- This part is the fixed axle of a guide wheel on which a heavy round plate rolls.
- Datum: the rear face of an aluminium ring, with a tapped M8 hole for the axle screw.
- Wheel: two ball bearings of 12 × 24 × 6 mm with a 4 mm spacer between their inner rings, 16 mm in all. The inner rings are 15.8 mm across outside.
- The wheel's middle must stand 13 mm behind the ring's face, in line with the plate's rim.
- A washer under the screw's head has to clamp the inner rings.
- Load: 200 N radially at the wheel's middle, and 65 N axially in its groove, 16 mm from the axle's centre line.
- Oil mist; no attention in service.
- 50 a year.

A 13 mm stand-off less half of the 16 mm bearing stack leaves a foot 5 mm thick. The foot is 16 mm across. Its edge chamfer brings the bearing face down to 15 mm, so it touches only the inner ring.

The journal is 11.98 mm, an easy fit in the bearings. It is 15.5 mm long, 0.5 mm less than the nominal stack, and the whole bushing 20.5 mm. Each bearing's inner ring may be up to 0.12 mm narrower than 6 mm, which brings the stack down to 15.76 mm. A journal only 0.05 mm shorter than the nominal stack would then stand 0.19 mm proud, and the washer would clamp the bushing's end and leave the inner rings loose. At 15.5 mm the journal ends 0.26 mm below even that stack, which leaves room for the tolerances of the spacer and of the journal's own length. The 8.1 mm bore locates it on the M8 screw.

Where journal and foot meet, the load bends the section with at most 200 N × 8 mm + 65 N × 16 mm = 2.6 N m, or 20 MPa. Strength is therefore no issue, and free-cutting stainless 303 needs no plating that would upset the fit. Journal and both faces of the foot are turned in one chucking, which keeps the wheel square to the ring.

The part in build123d (millimetres):

```python
"""Wheel bushing."""

import math
from build123d import *

EDGE = 0.5  # lead-in chamfer


def contour(rows, side):
    points, z = [], 0
    for d, to, front, rear in ((*row, 0, 0)[:4] for row in rows):
        d0, d1 = d if isinstance(d, tuple) else (d, d)
        for point in ((d0 + 2 * side * front, z), (d0, z + front), (d1, to - rear), (d1 + 2 * side * rear, to)):
            if not points or math.dist(point, points[-1]) > 1e-6:
                points.append(point)
        z = to
    return points


def shaft(*rows):
    """A stepped outside as (diameter, z) points. A row: diameter (two for a cone), where it ends, front chamfer, rear chamfer."""
    return contour(rows, -1)


def bore(*rows):
    """A stepped inside, from rows as for a shaft; diameter 0 is solid."""
    return contour(rows, 1)


def half_section(outside, inside=None):
    """The sketch that a turned piece is revolved from."""
    inside = inside or [(0, outside[0][1]), (0, outside[-1][1])]
    with BuildSketch(Plane.XZ) as section:
        Polygon(*[(d / 2, z) for d, z in outside + inside[::-1]], align=None)
    return section.sketch


WHEEL_W = 16
WHEEL_BEARING = (12, 24, 6)  # 6901-2RS
BUSHING_D = 16
BUSHING_FOOT = 5
BUSHING_BORE = 8.1
BUSHING_L = BUSHING_FOOT + WHEEL_W - 0.5  # ends below the narrowest bearings, so that the washer clamps their inner rings
BUSHING_JOURNAL = (WHEEL_BEARING[0] - 0.02, BUSHING_L, 0, 0.3)
BUSHING_OUT, BUSHING_IN = shaft((BUSHING_D, BUSHING_FOOT, EDGE, EDGE), BUSHING_JOURNAL), bore((BUSHING_BORE, BUSHING_L))
outside = BUSHING_OUT
inside = BUSHING_IN

with BuildPart() as piece:
    revolve(half_section(outside, inside), Axis.Z)

result = piece.part
```
